- Runner and front leg on one side of a parts washer's stand. Datum: y = 0 at the cabinet's front corners, rearward positive; z = 0 on the floor.
- Two upright M12 levelling feet at y = -10 and 414. Each foot's nut, 19 mm across flats with a 14.7 mm pilot, sits on a level face at z = 158. An 18 mm sleeve carries the lock nut's load from below up to that face.
- A 40 x 40 mm rear post stands on the same face, from y = 394 to 434.
- The stand's top rail is 40 mm wide, with its underside at z = 662 and its front end at y = 4.
- One foot may carry 495 N: half of a full 60 kg washer, plus 200 N on its grate.
- Nothing may reach in front of y = -217.
- Wet workshop floor; a catalogue cap covers its rear end.
- 6,000 a year.

The brief wants a level runner over two feet and a leg that ends under the rail. I bend both from one S235 tube, 40 x 40 x 1.5 mm, so there is no welded corner at the front.

The centre-line radius is 120 mm, three times the tube's width. The bend starts at y = -25, which leaves the front nut on a flat. An upright leg would then stand at y = -145, far in front of the rail. So the bend goes on to 24.5 degrees past upright, and the leg leans back to the rail. Its top is milled level and covers y = 5 to 49, all of it under the rail.

With 495 N on the front foot, the foremost section has a lever of 135 mm. Taken alone, it sees 495 x 135 / 2,750 = 24 MPa, which is low for S235.

The top wall has 14.8 mm holes for the nuts' pilots. The bottom wall has 18.1 mm holes for the sleeves, countersunk 1 mm so that their welds can be dressed flush. An 8 mm hole through the bottom wall, at y = 132, drains the runner. A hole across the side walls at mid-height would have its lower edge 14.5 mm above the tube's inner floor, so that much water could stand there and rust the tube from inside.

The model, in FreeCAD:

```python
"""Leg bow. Runner and front leg in one bent tube. Origin: on the runner's axis, under the cabinet's front corner."""

import math
import FreeCAD as App
import Part
from FreeCAD import Vector

TUBE_WALL = 1.5
TUBE_R = 3  # outside corner of the square tubes
SKIRT_Z = 660
LEG_TUBE = 40
RUNNER_Z, RUNNER_END = 138, 442
BOW_R, BOW_Y, LEG_RAKE = 120, -25, 24.5  # centre-line radius, its centre, degrees from upright
POST_Y = 414
LEG_TOP = SKIRT_Z + 2
LEG_SLEEVE = (14, 18)
SLEEVE_PLAY = 0.1
WELD_CHAMFER = 1  # round each sleeve, so that its weld can be dressed flush
DRAIN_HOLE_Y, DRAIN_HOLE_D = 132, 8
FOOT_Y = (-10, POST_Y)
X, Z = Vector(1, 0, 0), Vector(0, 0, 1)
WELD_NUT_HOLE = {8: 10.5, 12: 14.8}


def sin(degrees):
    return math.sin(math.radians(degrees))


def cos(degrees):
    return math.cos(math.radians(degrees))


def tan(degrees):
    return math.tan(math.radians(degrees))


def holes(shape, points, d, along=Z, length=12):
    """Holes through a wall, each centred on its point."""
    for p in points:
        shape = shape.cut(Part.makeCylinder(d / 2, length, p - along * (length / 2), along))
    return shape


def sleeve_seats(shape, points, d, along, across):
    """Holes through the lower wall of a tube for sleeves of diameter d, countersunk for the welds."""
    r = (d + SLEEVE_PLAY) / 2
    for p in points:
        start = p - along * (across / 2)
        shape = shape.cut(Part.makeCylinder(r, 2 * TUBE_WALL, start, along))
        shape = shape.cut(Part.makeCone(r + WELD_CHAMFER, r, WELD_CHAMFER, start, along))
    return shape


def rounded_rectangle(w, h, r, y):
    """A face across the runner, centred on its axis."""
    x, z = w / 2 - r, h / 2 - r
    arcs = []
    for cx, cz, start in ((x, z, 0), (-x, z, 90), (-x, -z, 180), (x, -z, 270)):
        arcs.append([Vector(cx + r * cos(a), y, cz + r * sin(a)) for a in (start, start + 45, start + 90)])
    edges = []
    for i, arc in enumerate(arcs):
        edges.append(Part.Arc(*arc).toShape())
        edges.append(Part.makeLine(arc[2], arcs[(i + 1) % 4][0]))
    return Part.Face(Part.Wire(edges))


def tube_section(y, w, h):
    outside = rounded_rectangle(w, h, TUBE_R, y)
    inside = rounded_rectangle(w - 2 * TUBE_WALL, h - 2 * TUBE_WALL, TUBE_R - TUBE_WALL, y)
    return outside.cut(inside).Faces[0]


top = LEG_TOP - RUNNER_Z
leave = (BOW_Y - BOW_R * cos(LEG_RAKE), BOW_R + BOW_R * sin(LEG_RAKE))
beyond = (leave[0] + (top + LEG_TUBE - leave[1]) * tan(LEG_RAKE), top + LEG_TUBE)

section = tube_section(BOW_Y, LEG_TUBE, LEG_TUBE)
centre = Vector(0, BOW_Y, BOW_R)
runner = section.extrude(Vector(0, RUNNER_END - BOW_Y, 0))
bend = section.revolve(centre, -X, 90 + LEG_RAKE)
leg = section.rotated(centre, -X, 90 + LEG_RAKE).extrude(Vector(0, beyond[0] - leave[0], beyond[1] - leave[1]))
bow = runner.fuse([bend, leg]).removeSplitter()

# level top of the leg
bow = bow.cut(Part.makeBox(2 * LEG_TUBE, 4 * LEG_TUBE, 2 * LEG_TUBE,
                           Vector(-LEG_TUBE, beyond[0] - 2 * LEG_TUBE, top)))

feet = [Vector(0, y, 0) for y in FOOT_Y]
bow = holes(bow, feet, WELD_NUT_HOLE[12], Z, LEG_TUBE + 2)
bow = sleeve_seats(bow, feet, LEG_SLEEVE[1], Z, LEG_TUBE)
bow = holes(bow, [Vector(0, DRAIN_HOLE_Y, -LEG_TUBE / 2)], DRAIN_HOLE_D)  # through the bottom wall only

result = bow
Part.show(result)
```
